We need the piece between a robot's elbow casting and the servo motor that drives the elbow's reducer. Measure from the casting's mounting face, outward to the motor.

- Casting: a 96 mm recess, 4 mm deep, with an O-ring in its mouth and a 40 mm hole through its floor to the reducer; four M6 threads on a 114 mm circle; 144 mm of room round the axis.
- Reducer: its face is 20 mm behind the mounting face, with a 38 mm register, 9 mm deep. This must centre the motor. Eight M10 screw heads on a 70 mm circle, every other one in line with an M6 thread, 16 mm across on 20 mm washers, stand 8 mm proud of the mounting face.
- Motor: 80 mm square, 3 kg, 70 mm pilot 3 mm high, four M5 on a 90 mm circle. Its input gear has a 30 mm hub.

The space inside is full of grease and has to be refilled with the motor in place. Motor torque peaks near 4 N·m. The elbow is lifted by the arm, so weight counts. Yearly need: 400.

Centring is the main job, so the piece is turned: a 37.98 mm nose reaches 28 mm back and enters the reducer's register by 8 mm. The spigot in the casting is loose at 95.4 mm. It only keeps the O-ring in place and does not fight the nose.

I use 6061. A plain disc of 128 × 26 mm weighs 0.9 kg in aluminium and 2.6 kg in steel.

The thickness is a stack. Eight 21 mm pockets, 9 mm deep from the mounting face, clear the screw heads and their washers. The grease drilling crosses at 13.5 mm, and the motor's seat has its floor at 22 mm. The M8 grease inlet is in the front face, 53 mm from the axis and outside the motor's square. The cross drilling leads from it to the 32 mm bore, and a set screw shuts its mouth in the rim. A groove of 73 mm bore under the motor's flange takes the second O-ring.

The model, in CadQuery:

```python
"""J3 adapter."""

import math
import cadquery as cq

PITCH = {5: 0.8, 8: 1.25}
CORE = {5: 4.2, 8: 6.8}
CLEAR = {6: 6.6}
DRILL_POINT = 140
PILOT_PLAY = 0.02
LEAD_IN = 0.5
FINE_WIDTH = 2
FINE_DEPTH = 1.15

# The AC servo motor
motor_pilot = 70
motor_pilot_height = 3
motor_bolt_circle = 90
motor_bolt = 5

# The two-stage cycloidal reducer
carrier_circle = 70
carrier_bolts = 8
hub = 30
register = 38

# The disc between a casting and its motor; its nose is centred in the reducer's carrier.
outside = 128
thickness = 26
spigot = 96
bolt_circle = 114
bolt = 6
grease_circle = 106
grease_turn = 22.5

SPIGOT = 4
NOSE_LENGTH = 28
HEAD_POCKET = 21
HEAD_POCKET_TOP = 9
CROSS_WAY_DEPTH = 12.5
CROSS_PLUG = 8
CROSS_THREAD = 8.5


def point_length(d):
    return d / 2 / math.tan(math.radians(DRILL_POINT / 2))


def spun(points):
    """A round piece about Z, from its half section."""
    return cq.Workplane("XZ").polyline(points).close().revolve(360, (0, 0), (0, 1))


def tapped(d, depth):
    """A blind tapped hole with its drilling, down from the origin."""
    r, core = d / 2, CORE[d] / 2
    deep = depth + 2 * PITCH[d]
    return spun([
        (0, -deep - point_length(2 * core)),
        (core, -deep),
        (core, -depth),
        (r, -depth),
        (r, 0.3),
        (0, 0.3),
    ]).val()


# A motor adapter. Only its nose centres it; the spigot is loose, and keeps the casting's O-ring in place.
top = thickness
floor = thickness - motor_pilot_height - 1
bore = hub / 2 + 1
nose = (register - PILOT_PLAY) / 2
r = spigot / 2 - 0.3
rim = outside / 2
recess = motor_pilot / 2
c = LEAD_IN

piece = spun([
    (bore, c - NOSE_LENGTH),
    (bore + c, -NOSE_LENGTH),
    (nose - c, -NOSE_LENGTH),
    (nose, c - NOSE_LENGTH),
    (nose, 0.3 - SPIGOT),
    (r - c, 0.3 - SPIGOT),
    (r, 0.3 - SPIGOT + c),
    (r, 0),
    (rim - c, 0),
    (rim, c),
    (rim, top - c),
    (rim - c, top),
    (recess + c, top),
    (recess, top - c),
    (recess, floor),
    (bore + c, floor),
    (bore, floor - c),
])

# Room for the heads of the carrier's screws.
piece = piece.cut(
    cq.Workplane("XY", origin=(0, 0, -SPIGOT))
    .polarArray(carrier_circle / 2, 0, 360, carrier_bolts)
    .circle(HEAD_POCKET / 2)
    .extrude(HEAD_POCKET_TOP + SPIGOT)
)

# The casting's screws, and the motor's
piece = piece.cut(
    cq.Workplane("XY", origin=(0, 0, -0.5))
    .polarArray(bolt_circle / 2, 0, 360, 4)
    .circle(CLEAR[bolt] / 2)
    .extrude(top + 1)
)
motor_hole = tapped(motor_bolt, 1.5 * motor_bolt + 3)
piece = piece.cut(
    cq.Workplane("XY", origin=(0, 0, top))
    .polarArray(motor_bolt_circle / 2, 45, 360, 4)
    .eachpoint(lambda loc: motor_hole.moved(loc))
)

# The grease inlet, in the adapter's face beside the motor.
turn = math.radians(grease_turn)
inlet_place = cq.Location(
    (grease_circle / 2 * math.cos(turn), grease_circle / 2 * math.sin(turn), top)
)
piece = piece.cut(cq.Workplane(obj=tapped(8, 11).moved(inlet_place)))

# The mouth, in the adapter's rim, of the drilling that leads from the inlet to the bore; a set screw shuts it.
cross_way = cq.Location((0, 0, 0), (0, 0, 1), grease_turn) * cq.Plane(
    origin=(rim, 0, thickness - CROSS_WAY_DEPTH), xDir=(0, 1, 0), normal=(1, 0, 0)
).location
core, thread = CORE[CROSS_PLUG] / 2, -CROSS_THREAD
cross_drilling = spun([
    (0, -rim),
    (core, -rim),
    (core, thread),
    (CROSS_PLUG / 2, thread),
    (CROSS_PLUG / 2, 1),
    (0, 1),
]).val()
piece = piece.cut(cq.Workplane(obj=cross_drilling.moved(cross_way)))

# The groove of the O-ring under the motor's flange
motor_ring = motor_pilot + 3
piece = piece.cut(
    cq.Workplane("XY", origin=(0, 0, top - FINE_DEPTH))
    .circle(motor_ring / 2 + FINE_WIDTH)
    .circle(motor_ring / 2)
    .extrude(FINE_DEPTH)
)

result = piece
```
